Design the endless toothed track for one side of a pool robot. It takes the drive from a pulley to the front and rear rollers, and grips ledges and drain covers when the rollers lose the floor.

Datum: floor level below the pulley; x along travel, z up.

- Pulley: 16 teeth, pitch radius 26.67, at (0, 140).
- Roller wheels: 18 teeth, pitch radius 30, at (±171, 44). Tooth pitch is 10.47 mm and the grooves are 3.8 deep.
- Two smooth 51 mm guide wheels at (±66, 126) press on its outside; its pitch line passes 34 mm from their axes.
- Flanges leave 23 mm of width. No axle can be adjusted.
- Up to 6 N·m at the pulley in a stall; about 0.8 in normal running.
- On a flat floor it must not touch.
- Pool water and sand. 40,000 a year.

With fixed axles, the track has to be its own tensioner. Moulded TPU can do that: it stretches over the flanges and pulls back. The run round the wheels is 963 mm, which takes 92 teeth; the loop is moulded about 9 mm shorter and sits with roughly 45 N of tension.

The band is 22 mm wide and 4 mm thick. A stall pulls with 6 / 0.0267 = 225 N, or 2.6 MPa over 88 mm². Cords would stop the stretch, so there are none. The price is that pull beyond 90 N leaves one strand slack; normal running needs 30 N.

Inside teeth are 3.5 mm high, 0.3 less than the grooves. Outside, a 6.5 mm lug stands on every second tooth. That puts the lug tips on the guide wheels, 34 mm from axis to pitch line, and leaves 5.5 mm above a flat floor. The loop is moulded in the shape of its run.

The model, in CadQuery:

```python
"""Track. Drawn and moulded at its free length. Stretched onto the wheels, it has their pitch.

It lies on its side: y here is the brief's z, and the width runs along z from 0. The origin is the brief's.
"""

import math
import cadquery as cq

ROLLER_X, ROLLER_Z = 171, 44
GUIDE_X, GUIDE_Z = 66, 126
MODULE, PULLEY_GEAR_TEETH, SPOKED_TEETH, PINION_TEETH = 2, 24, 37, 14
BRUSH_Z = 28
SPOKED_Z = BRUSH_Z + MODULE * (PINION_TEETH + SPOKED_TEETH) / 2
PULLEY_Z = SPOKED_Z + MODULE * (SPOKED_TEETH + PULLEY_GEAR_TEETH) / 2
TRACK_Y, BELT_THICK, TOOTH_HEIGHT, LUG_HEIGHT = (157.5, 179.5), 4, 3.5, 6.5
TRACK_PRELOAD = 0.8  # the free track lies so far inside each wheel: it is 1% short, and pulls with about 45 N when fitted
WHEEL_TEETH, PULLEY_TEETH, WHEEL_R, GUIDE_D = 18, 16, 30, 51
PULLEY_R = WHEEL_R * PULLEY_TEETH / WHEEL_TEETH

GUIDE_R = GUIDE_D / 2 + LUG_HEIGHT + BELT_THICK / 2
TRACK_WHEELS = [(x, z, way * (r - TRACK_PRELOAD)) for x, z, r, way in (
    (0, PULLEY_Z, PULLEY_R, 1), (GUIDE_X, GUIDE_Z, GUIDE_R, -1), (ROLLER_X, ROLLER_Z, WHEEL_R, 1), (-ROLLER_X, ROLLER_Z, WHEEL_R, 1), (-GUIDE_X, GUIDE_Z, GUIDE_R, -1))]


def track_runs():
    """Each wheel's wrap and the straight after it: (wheel, heading onto it, heading off it, length of the straight)."""
    straights = []
    for a, b in zip(TRACK_WHEELS, [*TRACK_WHEELS[1:], TRACK_WHEELS[0]]):
        span = math.dist(a[:2], b[:2])
        lean = math.asin((a[2] - b[2]) / span)
        straights.append((math.atan2(b[1] - a[1], b[0] - a[0]) - lean, span * math.cos(lean)))
    runs = []
    for k, (wheel, (off, length)) in enumerate(zip(TRACK_WHEELS, straights)):
        way = math.copysign(1, wheel[2])
        runs.append((wheel, off + way * (way * (straights[k - 1][0] - off) % math.tau), off, length))
    return runs


def on_wheel(wheel, heading, out=0.0):
    return (wheel[0] - (wheel[2] + out) * math.sin(heading), wheel[1] + (wheel[2] + out) * math.cos(heading))


TRACK_LENGTH = sum(wheel[2] * (onto - off) + length for wheel, onto, off, length in track_runs())
FITTED_LENGTH = TRACK_LENGTH + TRACK_PRELOAD * sum(abs(onto - off) for _, onto, off, _ in track_runs())
TRACK_TEETH = 2 * round(FITTED_LENGTH / (math.tau * WHEEL_R / WHEEL_TEETH) / 2)


def track_teeth():
    """The place of each tooth, from the one on top of the pulley; x runs along the track and y out of it."""
    places = []
    for k in range(TRACK_TEETH):
        left = (k * TRACK_LENGTH / TRACK_TEETH + TRACK_WHEELS[0][2] * ((track_runs()[0][1] + math.pi) % math.tau - math.pi)) % TRACK_LENGTH
        for wheel, onto, off, length in track_runs():
            wrap = wheel[2] * (onto - off)
            if left <= wrap + length:
                heading = onto - min(left, wrap) / wheel[2]
                x, y = on_wheel(wheel, heading)
                along = max(left - wrap, 0)
                point = (x + along * math.cos(off), y + along * math.sin(off), 0)
                places.append(cq.Location(point, (0, 0, 1), math.degrees(heading)))
                break
            left -= wrap + length
    return places


def track_outline(out):
    outline = cq.Workplane("XY")
    for k, (wheel, onto, off, _) in enumerate(track_runs()):
        start, middle, end = (on_wheel(wheel, heading, out) for heading in (onto, (onto + off) / 2, off))
        outline = outline.lineTo(*start) if k else outline.moveTo(*start)
        outline = outline.threePointArc(middle, end)
    return outline.close()


half = BELT_THICK / 2
width = TRACK_Y[1] - TRACK_Y[0]
places = track_teeth()

belt = track_outline(half).extrude(width).cut(track_outline(-half).extrude(width))

tooth = (
    cq.Workplane("XY")
    .polyline([(1.6, -half - TOOTH_HEIGHT), (3.4, 0), (-3.4, 0), (-1.6, -half - TOOTH_HEIGHT)])
    .close()
    .extrude(width)
    .val()
)
lug = (
    cq.Workplane("XY")
    .polyline([(3, 0), (1.8, half + LUG_HEIGHT), (-1.8, half + LUG_HEIGHT), (-3, 0)])
    .close()
    .extrude(width)
    .edges("|Z and >Y")
    .fillet(1)
    .val()
)

teeth = cq.Workplane("XY").pushPoints(places).eachpoint(lambda place: tooth.moved(place))
lugs = cq.Workplane("XY").pushPoints(places[::2]).eachpoint(lambda place: lug.moved(place))

result = belt.union(teeth).union(lugs)
```
